This piece joins a toy robot's axle to its tyre and carries a snap-on cap. Distances x run outwards along the axle from the robot's middle, in mm.

- Axle: 3 across up to x 49.4, where a 30° step that the hub stops on leads down to 2.7; a knurl of 2.85 from x 50.1 to 55.6; end at 56.2. A child who twists the wheel loads it with up to 120 mN m, both ways, before the drive slips.
- The fixed bearing ends at x 49.1. A fixed gear case, 39.5 across, fills the inside up to x 48, with screw heads up to 49.8. The body ends at x 41.7.
- Soft tyre: x 42.6 to 50.6, free bore 46.45, with a step of 49.1 across in its first 1 mm.
- Cap: sits on the tyre's outer face. Three hooks, 6 wide and 1.1 thick, 120° apart, reach in at radius 21.75; their barbs stand out to 22.35 and catch at x 44.77. Its inside is at x 56.9 on the axis.
- Two per toy, 200,000 a year; indoor use and drops.

The gear case sits inside the wheel, so the hub has to be a deep cup: a rim over the case, and a web outside its screw heads. It is injection moulded in ABS, which a knurl can bite into.

The web is 1.6 mm thick and starts at x 50.4, 0.6 mm beyond the heads. The boss is 7.1 mm long with a bore of 2.66 mm, so the knurl cuts in by 0.19 mm on the diameter. At 120 mN m the shear there is 120 / 1.35 / (π × 2.7 × 5.5) = 1.9 MPa.

The rim is 47.4 mm across and stretches the tyre by 2%. A flange of 49.2 mm stops the tyre on the inside.

Three windows, 6.5 mm wide, let the cap's hooks through the web to a ledge at x 44.8. The rim ends at x 50.35, 0.25 mm under the tyre's face, so the cap bears on soft rubber and its hooks can always reach the ledge.

CAD program (build123d, mm):

```python
"""Hub. Its rim ends under the tyre's face, so that the cap bears on the tyre and its hooks always latch.
Here z is the x of the text above: it runs outwards along the axle from the robot's middle."""

import math
from build123d import *

THIN = 1.6  # the web
TYRE_FROM = 42.6
TYRE_W = 8
TYRE_TO = TYRE_FROM + TYRE_W
RIM_OUT, RIM_IN, HUB_FLANGE, LEDGE_X, WEB_X, HUB_FROM, HUB_TO = 23.7, 21.8, 24.6, 44.8, 50.4, 49.3, 56.4
HOOKS = 3
HOOK_W = 6
HOOK_T = 1.1
BARB = 0.6
AXLE_END = 2.7


def turned(points):
    """A solid of revolution about z from (radius, z) corners."""
    return Solid.revolve(Face(Wire.make_polygon([(r, 0, z) for r, z in points])), 360, Axis.Z)


def round_hooks(corners, wide=HOOK_W):
    """That section, swept over the width of each of the cap's hooks."""
    sweep = math.degrees(wide / RIM_IN)
    first = Solid.revolve(Face(Wire.make_polygon([(r, 0, z) for r, z in corners])), sweep, Axis.Z)
    return [first.rotate(Axis.Z, 360 * k / HOOKS - sweep / 2) for k in range(HOOKS)]


under, window, top, rim = RIM_IN + BARB + 0.05, RIM_IN - HOOK_T - 0.8, WEB_X + THIN, TYRE_TO - 0.25
seat, boss, bend = AXLE_END / 2 - 0.02, AXLE_END / 2 + 1.7, WEB_X - 1.6
with BuildPart() as hub:
    add(turned([(seat, HUB_FROM + 0.4), (seat + 0.23, HUB_FROM), (boss, HUB_FROM), (boss + 0.05, WEB_X), (RIM_IN - 1.7, WEB_X), (RIM_IN, bend), (RIM_IN + 0.06, LEDGE_X),
                (under, LEDGE_X), (under + 0.07, TYRE_FROM), (HUB_FLANGE, TYRE_FROM), (HUB_FLANGE, TYRE_FROM + 1), (RIM_OUT + 0.1, TYRE_FROM + 1), (RIM_OUT, rim - 0.4),
                (RIM_OUT - 0.4, rim), (RIM_IN - 0.1, rim), (RIM_IN - 2, top), (boss + 0.1, top), (boss, HUB_TO), (seat, HUB_TO)]))
    add(round_hooks([(window, bend), (RIM_IN, bend), (RIM_IN, top + 1), (window, top + 1)], HOOK_W + 0.5), mode=Mode.SUBTRACT)

result = hub.part
```
